- Seals the signal lead of a servo motor, and the cap over it, against water jets (IP65).
- Datum: the flat on the motor's cover, 16.6 wide between edges rounded at about 1.5 mm, Z up, origin at the wires' hole.
- Hole: 6.8 mm across, in metal 2.4 to 2.7 thick, with a sharp edge. Nine cores of 1 mm pass down through it.
- Cap: outline 19.4 wide, X -11.8 to 5.3. It stands on two feet, 4 across, at (0, ±7.5), and then leaves 1.2 mm under its rim and under a solid tower, 7.1 wide, round each foot.
- Cap's notch for the lead: an arch of 3.5 mm radius in a 1.4 mm wall, at (-8.8, 3.9), turned 35° from the X axis.
- Lead: 5.3 across, axis at Z 3.6. From 2.5 to 5.5 mm behind the cap's front it carries a metal band 5.7 across.
- The screw holes below the feet are blind.
- Oil mist; 20,000 a year.

Two leaks have to be closed: under the cap, and between lead and cap. One moulding in nitrile rubber does both, and nitrile stands oil.

The sole follows the cap's outline and is 1.5 mm thick. The cap's feet stop it at 1.2 mm, a squeeze of 20%. Open slots let the feet through. Round each slot the cap's tower presses a band of the sole 1.5 mm wide, which keeps water out of the cap, and the screw holes are blind.

The sole reaches 1.4 mm past the flat on each side. There the cover rounds away, and the squeeze falls to nothing within 0.9 mm. The towers seal on the flat, so only the cap's two front corners, near (-3.6, ±8.3), rely on that strip: they are the seal's weakest spots.

An arched bush, 2.8 mm long, stands half before and half behind the cap's front. It is 0.25 mm larger than the notch all round, so the cap presses it onto the lead. Its bore is 5.0 mm for a 5.3 mm jacket, so a thin jacket is gripped as well. Behind the bush, a trough in the sole clears the metal band.

A collar below the sole lines the hole. At 7.1 mm it is tight in 6.8, and at 2.6 mm long it lines the hole to about its inner edge. Its 5 mm bore, countersunk on top, passes the nine cores.

The model, in CadQuery:

```python
"""Encoder grommet."""

import math
import cadquery as cq

COVER_WINDOW = 6.8
CAP_HALF = 9.7
CAP_SCREW_Y = 7.5
CAP_FOOT_D = 4
BUSH_OUT, BUSH_IN, BUSH_SQUEEZE = 1.4, 1.4, 0.25    # the grommet's bush before and behind the cap's front
BUSH_GRIP = 0.15                                    # its bore is that much a side under the lead, which stretches it
SOLE_FREE = 1.5
CLAMP_X = 2.5
CLAMP_L = 3
CLAMP_T = 0.4
CLAMP_BITE = 0.2
JACKET_IN = CLAMP_X + CLAMP_L + 1
LINING_BORE, LINING_L = 5, 2.6                      # the collar that lines the cover's window
ENCODER_CAP = dict(lead=5.3, lead_z=3.6, bush=3.5, outlet=(-8.8, 3.9, -35),
                   plan=[(-4.1, -CAP_HALF), (2.8, -CAP_HALF), (5.3, -7.2), (5.3, 7.2), (2.8, CAP_HALF), (-4.75, CAP_HALF), (-11.8, -0.4)])


def polar(r, angle):
    return r * math.cos(math.radians(angle)), r * math.sin(math.radians(angle))


def slope(angle):
    return math.tan(math.radians(angle))


def outlet(cap, start):
    """A workplane across the lead, at start along the outlet, with its normal pointing inward."""
    x, y, turn = cap["outlet"]
    dx, dy = polar(1, turn)
    return cq.Workplane(cq.Plane((x + start * dx, y + start * dy, 0), (-dy, dx, 0), (dx, dy, 0)))


def bush(cap, grow, floor):
    """The grommet's bush, an arch in section."""
    r, lean = cap["bush"] + grow, 2
    side, rise = polar(r, lean)
    foot = side + (cap["lead_z"] + rise - floor) * slope(lean)
    return (
        outlet(cap, -BUSH_OUT)
        .moveTo(-side, cap["lead_z"] + rise)
        .lineTo(-foot, floor)
        .lineTo(foot, floor)
        .lineTo(side, cap["lead_z"] + rise)
        .threePointArc((0, cap["lead_z"] + r), (-side, cap["lead_z"] + rise))
        .close()
        .extrude(BUSH_OUT + BUSH_IN)
    )


def lead_bore(cap, start, end, grow=0):
    """The room of the lead, from start to end along the outlet."""
    return outlet(cap, start).moveTo(0, cap["lead_z"]).circle(cap["lead"] / 2 + grow).extrude(end - start)


def grommet(cap):
    """A sole that seals the cap on the motor, and a bush that the cap squeezes round the lead."""
    sole = cq.Workplane("XY").polyline(cap["plan"]).close().extrude(SOLE_FREE).edges("|Z").fillet(0.6)
    foot_d = CAP_FOOT_D + 0.2
    recesses = (
        cq.Workplane("XY")
        .pushPoints([(0, side * (CAP_SCREW_Y + 3)) for side in (-1, 1)])
        .slot2D(6 + foot_d, foot_d, 90)
        .extrude(SOLE_FREE)
    )
    return (
        sole.cut(recesses)
        .cut(lead_bore(cap, BUSH_IN, JACKET_IN + 1.5, CLAMP_T - CLAMP_BITE + 0.05))
        .union(bush(cap, BUSH_SQUEEZE, 0))
        .cut(lead_bore(cap, -BUSH_OUT, BUSH_IN, -BUSH_GRIP))
    )


collar = COVER_WINDOW / 2 + 0.15
lining = (
    cq.Workplane("XZ")
    .polyline([(0, 0), (collar, 0), (collar, 0.5 - LINING_L), (collar - 0.5, -LINING_L), (0, -LINING_L)])
    .close()
    .revolve(360, (0, 0), (0, 1))
)

result = (
    grommet(ENCODER_CAP)
    .union(lining)
    .copyWorkplane(cq.Workplane("XY", origin=(0, 0, SOLE_FREE)))
    .cskHole(LINING_BORE, LINING_BORE + 1, 82)
)
```
